Closes the front of a small servo motor, carries its front bearing and bolts it to the machine. Datum: shaft axis and mounting face, z rearward.

- Machine: pilot 38.1 +0/−0.05, 1.6 high; four 5.5 holes on a 47.14 square, with screw heads on the rear side.
- Bearing 12 × 28 × 8, from z = 1.3 to 9.3, held both ways.
- Stator: front face at z = 16, 57.5 across flats, bore 53.5 × 2 deep for centring. Its corners are cut back to 19.2 from the axis planes.
- Four M3 tie screws at (25, 15.5) and each quarter turn; heads 5.6 × 2.4, below the mounting face, on toothed washers 6 × 0.4. These screws and washers earth the painted bell, as the winding runs from 340 V.
- Coil ends fill radii 15 to 24.7, forward to z = 10.75; four insulating tabs at radii 23.4 to 24.7 reach z = 8.8.
- Loads: 70 N radial and 77 N axial at the bearing; 3.8 Nm torque.
- Dry shaft side, 40 °C air.
- 3,000 a year.

The bell needs a deep ring-shaped room for the coil ends round a bearing boss. Milling that from solid 3,000 times a year wastes metal and hours, so it is die-cast in A380, with 1° draft outside and 2.5° in the cored room.

The boss is 33.5 mm across, which leaves 2.7 mm round the bearing, and it ends at z = 10.6, just short of the coil ends. The bearing enters from the front against a 24 mm throat, and a groove ahead of it takes a circlip. Face, pilot and bearing seat are machined in one set-up, so they run true to each other.

A 53.4 mm spigot, 1.5 mm high, centres the stator. The tie screw heads sit in notches 3.2 mm deep, open to the sides, each with a bare spot face for a toothed washer. Ears 9.2 mm thick carry the mounting screws; their 0.5 mm root radius keeps the head seats flat.

The part in CadQuery (millimetres):

```python
"""Front bell. z = 0 is the mounting face."""

from math import cos, radians, sin, tan
import cadquery as cq

FRAME = 57.5
HALF = FRAME / 2
CORNER_R = 3
BAND = 38.4  # flat between two corner recesses
RECESS_R = 4
EAR_ROOT_R = 0.5  # leaves a flat seat for the head of a No. 10 mounting screw
FRONT_BELL_L, FRONT_EAR = 16, 9.2
LEAD_IN = 0.4
DRAFT, CORE_DRAFT = 1, 2.5
CAST_R = 0.8
PILOT_D, PILOT_H = 38.08, 1.6
MOUNT_PITCH, MOUNT_HOLE = 47.14, 5.5
FACE_RELIEF_D, FACE_RELIEF = 46, 0.4
FACE_EDGE_R = 1
M3_CLEAR = 3.4
TIE_OUT, TIE_ASIDE = 25, 15.5  # one tie screw to a side, like a pinwheel
NOTCH_W, NOTCH_DEPTH = 8.4, 3.2
TIE_SEAT_D = 6.5  # a bare spot face under each head, as deep as its toothed washer
TOOTHED_T = 0.4
REGISTER_D, REGISTER_PLAY, SPIGOT_H = 53.5, 0.1, 1.5
SPIGOT_D = REGISTER_D - REGISTER_PLAY
CAVITY_D = 51
FRONT_BEARING = (12, 28, 8)
FRONT_SEAT_D = FRONT_BEARING[1] + 0.01
FRONT_BEARING_AT = 1.3
FRONT_SHOULDER_AT = FRONT_BEARING_AT + FRONT_BEARING[2]
CLIP_T, CLIP_GROOVE_D, CLIP_GROOVE_W = 1.2, 29.4, 1.3  # DIN 472, 28 x 1.2
CLIP_AT = FRONT_BEARING_AT - CLIP_T
CLIP_GROOVE_AT = CLIP_AT - (CLIP_GROOVE_W - CLIP_T) / 2
FRONT_WALL, FRONT_BOSS_D, FRONT_BOSS_END, FRONT_THROAT = 3.5, 33.5, 10.6, 24


def polar(r, angle):
    return r * cos(radians(angle)), r * sin(radians(angle))


def turned(x, y, angle):
    c, s = polar(1, angle)
    return x * c - y * s, x * s + y * c


def four_ways(points):
    """The points repeated at each quarter turn."""
    return [turned(x, y, 90 * k) for k in range(4) for x, y in points]


TIE_HOLES = four_ways([(TIE_OUT, TIE_ASIDE)])
MOUNT_HOLES = four_ways([(MOUNT_PITCH / 2, MOUNT_PITCH / 2)])


def rims(part, d, z):
    """The circular edges of diameter d at height z."""
    return part.edges("%CIRCLE").filter(lambda e: abs(2 * e.radius() - d) < 1e-3 and abs(e.Center().z - z) < 1e-3).vals()


def cylinders(d, height, z=0, points=((0, 0),)):
    """Upright cylinders of diameter d that stand on height z."""
    return cq.Workplane("XY", origin=(0, 0, z)).pushPoints(list(points)).circle(d / 2).extrude(height)


def bell_body(length, ear):
    """A bell's drafted outside, square at z = 0, with the four corner recesses behind its ears."""
    middle = (BAND + HALF) / 2
    recess = (
        cq.Workplane("XY", origin=(middle, middle, ear))
        .placeSketch(cq.Sketch().rect(HALF, HALF).vertices().fillet(RECESS_R).reset())
        .extrude(length, taper=-DRAFT)
        .faces("<Z").edges().fillet(EAR_ROOT_R)
    )
    body = (
        cq.Workplane("XY")
        .placeSketch(cq.Sketch().rect(FRAME, FRAME).vertices().fillet(CORNER_R).reset())
        .extrude(length, taper=DRAFT)
    )
    for k in range(4):
        body = body.cut(recess.rotate((0, 0, 0), (0, 0, 1), 90 * k))

    def on_recess_rim(edge):
        c = edge.Center()
        return ear - 0.01 < c.z < length - 0.01 and max(abs(c.x), abs(c.y)) > HALF - CORNER_R / 2

    return body.edges().filter(on_recess_rim).fillet(CAST_R)


def winding_room(boss_d, boss_end, floor, mouth):
    """The cored ring round a bearing boss in which the end turns lie, open toward +z."""
    lean = tan(radians(CORE_DRAFT))
    section = (
        cq.Sketch()
        .polygon([(0, boss_end), (boss_d / 2, boss_end), (boss_d / 2 + lean * (boss_end - floor), floor),
                  (CAVITY_D / 2 - lean * (mouth - floor), floor), (CAVITY_D / 2 + lean, mouth + 1), (0, mouth + 1),
                  (0, boss_end)])
        .vertices("<Y").fillet(CAST_R)
        .reset()
    )
    return cq.Workplane("XZ").placeSketch(section).revolve(360, (0, 0, 0), (0, 1, 0))


def front_room():
    return winding_room(FRONT_BOSS_D, FRONT_BOSS_END, FRONT_WALL, FRONT_BELL_L + SPIGOT_H)


def screw_notches():
    """The four pockets for the tie screw heads, each open to one side of the flange."""
    width = NOTCH_W + 4 * NOTCH_DEPTH * tan(radians(CORE_DRAFT))  # at the wide end, below the face
    notch = (
        cq.Workplane("XY", origin=(HALF, TIE_ASIDE, -NOTCH_DEPTH))
        .slot2D(2 * (HALF - TIE_OUT) + width, width)
        .extrude(2 * NOTCH_DEPTH, taper=CORE_DRAFT)
        .faces(">Z").edges().fillet(CAST_R)
    )
    return [notch.rotate((0, 0, 0), (0, 0, 1), 90 * k) for k in range(4)]


THROUGH = PILOT_H + FRONT_BELL_L + SPIGOT_H

bell = (
    bell_body(FRONT_BELL_L, FRONT_EAR)
    .faces("<Z").edges().fillet(FACE_EDGE_R)
    .union(cylinders(SPIGOT_D, FRONT_BELL_L + SPIGOT_H))
    .cut(cylinders(FACE_RELIEF_D, FACE_RELIEF))
    .union(cylinders(PILOT_D, PILOT_H + FACE_RELIEF, -PILOT_H))
    .cut(cylinders(FRONT_SEAT_D, PILOT_H + FRONT_SHOULDER_AT, -PILOT_H))
    .cut(front_room())
)
for notch in screw_notches():
    bell = bell.cut(notch)
bell = (
    bell
    .cut(cylinders(FRONT_THROAT, THROUGH, -PILOT_H))
    .cut(cylinders(CLIP_GROOVE_D, CLIP_GROOVE_W, CLIP_GROOVE_AT))
    .cut(cylinders(M3_CLEAR, THROUGH, -PILOT_H, TIE_HOLES))
    .cut(cylinders(TIE_SEAT_D, NOTCH_DEPTH + TOOTHED_T, 0, TIE_HOLES))
    .cut(cylinders(MOUNT_HOLE, THROUGH, -PILOT_H, MOUNT_HOLES))
)
bell = bell.newObject(
    rims(bell, PILOT_D, -PILOT_H) + rims(bell, FRONT_SEAT_D, -PILOT_H) + rims(bell, SPIGOT_D, FRONT_BELL_L + SPIGOT_H)
    + rims(bell, MOUNT_HOLE, FRONT_EAR)
).chamfer(LEAD_IN)

result = bell
```
